Probe tips finer than a hair stand open on the front of a wafer test card. They need a guard for storage and handling, taken off before the card goes into the prober.

- Datum: card centre, on the board's surface.
- To be covered: a head on an 82 mm square flange with 3.5 mm corner radii; its tips stand 9.7 mm above the board.
- Available fixings: M3 nuts in the board at (±65, 0).
- Keep clear of 10 mm washers at (±50, ±50).
- Highest point: 20 mm above the board.
- The tips must be visible through it, and it must not hold static charge.
- It is removed by hand, with no loose parts to drop on the card.
- 200 a year, clean-room use.

Visible tips and no static charge lead to clear static-dissipative polycarbonate. At 200 a year it is milled from plate and polished rather than moulded. Clear dissipative plate owes that property to a thin surface coating, which milling and polishing would take off. So the cover is cut from plain clear polycarbonate and, once polished, given a clear static-dissipative coating made for polycarbonate, inside as well as out.

The inside is 84 mm square, so the cover drops over the flange with 1 mm to spare on each side. Its roof is 3 mm thick with its underside 12 mm above the board, 2.3 mm clear of the tips. The total height is 15 mm.

The walls are 3 mm thick and stand on the board, so a knock goes into the board and not the head. Two lugs, 18 mm wide and 6 mm thick, reach out to the nuts. Their holes are threaded M3: a thumb screw is wound through once, and its thin neck then turns freely, so it stays with the cover. The inside corners have a 4.5 mm radius, which suits the cutter and still clears the flange.

The model, in build123d:

```python
"""Tip cover."""

from build123d import *

def four(*points):
    """Each point and its mirror images about both axes."""
    return sorted({(i * x, j * y) for x, y in points for i in (1, -1) for j in (1, -1)})


COVER_HOLES = four((65, 0))
RING = 82
COVER_ROOM, COVER_WALL, COVER_H, COVER_R = RING + 2, 3, 15, 4.5
LUG_W = 18
LUG_T = 6


def cover_plan(wall):
    with BuildSketch() as s:
        RectangleRounded(COVER_ROOM + 2 * wall, COVER_ROOM + 2 * wall, COVER_R + wall)
    return s.sketch


def cover_foot():
    with BuildSketch() as s:
        Rectangle(COVER_ROOM + 2 * COVER_WALL, COVER_ROOM + 2 * COVER_WALL)
        Rectangle(2 * COVER_HOLES[1][0] + LUG_W, LUG_W)
        fillet(s.vertices(), COVER_R + COVER_WALL)
    return s.sketch


with BuildPart() as p:
    extrude(cover_foot(), LUG_T)
    extrude(cover_plan(COVER_WALL), COVER_H)
    extrude(cover_plan(0), COVER_H - COVER_WALL, mode=Mode.SUBTRACT)
    with Locations(COVER_HOLES):
        Hole(3 / 2)  # M3: it keeps the screw, whose neck turns free in it

result = p.part
```
